Cooling water at 2 bar enters and leaves a stainless jacket through two ports, so 100 port pieces are needed a year. The jacket is a band 24 mm high and 2 mm thick with an outside radius of 144 mm; each port sits over an 8 mm hole at mid-height and must stay within the band, with room for a permanent watertight joint. Into its outer end goes a bought hose connector with a G1/8 male thread 6.5 mm long, which seals on its face under a 14 mm hexagon. The piece must take the connector's tightening torque.

A 2 mm wall is too thin for a G1/8 thread, so the port needs a boss. I turn it from 16 mm stainless bar. That leaves a flat of 15 mm inside the chamfer for the connector's face seal, 3.1 mm of metal round the thread, and 4 mm of jacket above and below for the weld.

A spigot of 7.9 mm, 2 mm long, drops into the jacket's hole and centres the boss for TIG welding. The shoulder can stay flat: across 16 mm the jacket curves away by only 0.2 mm, which the weld fills.

The thread is 9 mm deep for a 6.5 mm stud, so the face seals before the thread bottoms. A 5 mm bore carries the water through and leaves almost 1.5 mm of wall in the spigot. Port, bore and outside are all round on one axis, which makes it a plain lathe job.

CAD program (CadQuery, mm):

```python
"""Water nipple. A weld nipple for a push-in connector."""

import cadquery as cq

JACKET_T = 2
NIPPLE_HOLE = 8
NIPPLE_BORE = 5
G18_DEPTH = 9
NIPPLE_D = 16
NIPPLE_L = 18
G18, G18_PITCH = 9.73, 0.907
BREAK = 0.5


def socket(d, depth):
    """Blind holes that end in the drill's point."""
    return (
        cq.Workplane("XZ")
        .polyline([(0, 0), (d / 2, 0), (d / 2, -depth), (0, -depth - 0.3 * d)])
        .close()
        .revolve(360, (0, 0), (0, 1))
    )


body = (
    cq.Workplane("XY", origin=(0, 0, JACKET_T))
    .circle(NIPPLE_D / 2)
    .extrude(NIPPLE_L - JACKET_T)
    .faces(">Z")
    .edges()
    .chamfer(BREAK)
)
spigot = cq.Workplane("XY").circle((NIPPLE_HOLE - 0.1) / 2).extrude(JACKET_T)
tap_drill = socket(round(G18 - G18_PITCH, 1), G18_DEPTH + 3 * G18_PITCH)

result = (
    body.union(spigot)
    .faces(">Z")
    .workplane(origin=(0, 0, NIPPLE_L))
    .hole(NIPPLE_BORE)
    .cut(tap_drill.translate((0, 0, NIPPLE_L)))
    .faces(">Z")
    .workplane(origin=(0, 0, NIPPLE_L))
    .hole(G18, G18_DEPTH)  # G1/8 port
)
```
